- An upright prop between the deck and roof of a quadcopter's front bay, where the roof's posts stand 76.5 apart.
- Datum: the prop's middle, halfway between deck and roof; x forward.
- Deck and roof are flat carbon plates, 2 thick and 25 apart. Each has two slots, 7.6 x 2.8, centred at x ±10.6.
- The posts are at x -23.4 and 53.1.
- Worst load: battery and payload slide forward and press on the roof above it with 84 N.
- It goes in from above before the roof is closed, with no tools.
- 500 a year.

Carbon-epoxy plate 2.5 thick, stood on edge, carries this load easily. I make it 34 long, enough to hold both tabs and leave shoulders on either side of each.

A window of 22 x 13 leaves 6 of laminate at each end. The stress there is 84 / (2 x 6 x 2.5) = 2.8 MPa. The strip over the window is also 6 high; as a beam 22 long with the load in its middle it sees 84 x 22 / 4 / 15 = 31 MPa, which the laminate bears easily.

The tabs are 7.3 long and 2 high. They have 0.15 play all round in the slots and end flush with the outer faces. The roof, once screwed down, traps the web without fasteners.

The load must pass through the shoulders. Corner reliefs of 1.6 beside every tab remove the fillets that the routing cutter leaves, so the shoulders sit flat on both plates. Top and bottom are alike, and so are front and back, so it can't be put in the wrong way round.

CAD program (build123d, mm):

```python
"""Centre web. Flat, with the middle of its left face as its origin, 1.25 from the prop's own middle; its y stands upright in the aircraft and its z points right."""

import math
from build123d import *

TOP_T = 2
BAY_H = 25
WEB_T = 2.5
WEB_TAB_XS = (46.8, 68)
WEB_TAB_L = 7.3
WEB_X, WEB_L, WEB_WINDOW = sum(WEB_TAB_XS) / 2, 34, (22, 13, 4)  # its length and window
RELIEF_D, RELIEF_IN = 1.6, (0.75, 0.25)  # dog-bone corners: drill, and its centre inside the corner


def outline(corners):
    """A face through corners (x, y, radius)."""
    with BuildSketch() as face:
        Polygon(*[c[:2] for c in corners], align=None)
        for radius in sorted({c[2] for c in corners} - {0}):
            spots = [c[:2] for c in corners if c[2] == radius]
            fillet([v for v in face.vertices() if any(math.dist((v.X, v.Y), s) < 1e-4 for s in spots)], radius)
    return face.sketch


def both_sides(half):
    """The corners of one side, then their mirror image in the x axis."""
    return half + [(x, -y, r) for x, y, r in reversed(half) if y]


WEB_TAB_SIDES = [x + way * WEB_TAB_L / 2 - WEB_X for x in WEB_TAB_XS for way in (-1, 1)]


def centre_web_edge():
    (a, b, c, d), shoulder, tip = WEB_TAB_SIDES, BAY_H / 2, BAY_H / 2 + TOP_T
    return outline(both_sides([(-WEB_L / 2, shoulder, 0.5), (a, shoulder, 0), (a, tip, 0), (b, tip, 0), (b, shoulder, 0),
                               (c, shoulder, 0), (c, tip, 0), (d, tip, 0), (d, shoulder, 0), (WEB_L / 2, shoulder, 0.5)]))


with BuildPart() as web:
    with BuildSketch():
        add(centre_web_edge())
        with Locations(*[(x + way * RELIEF_IN[0], up * (BAY_H / 2 + RELIEF_IN[1])) for x, way in zip(WEB_TAB_SIDES, (-1, 1, -1, 1)) for up in (1, -1)]):
            Circle(RELIEF_D / 2, mode=Mode.SUBTRACT)
        RectangleRounded(*WEB_WINDOW, mode=Mode.SUBTRACT)
    extrude(amount=WEB_T)

result = web.part
```
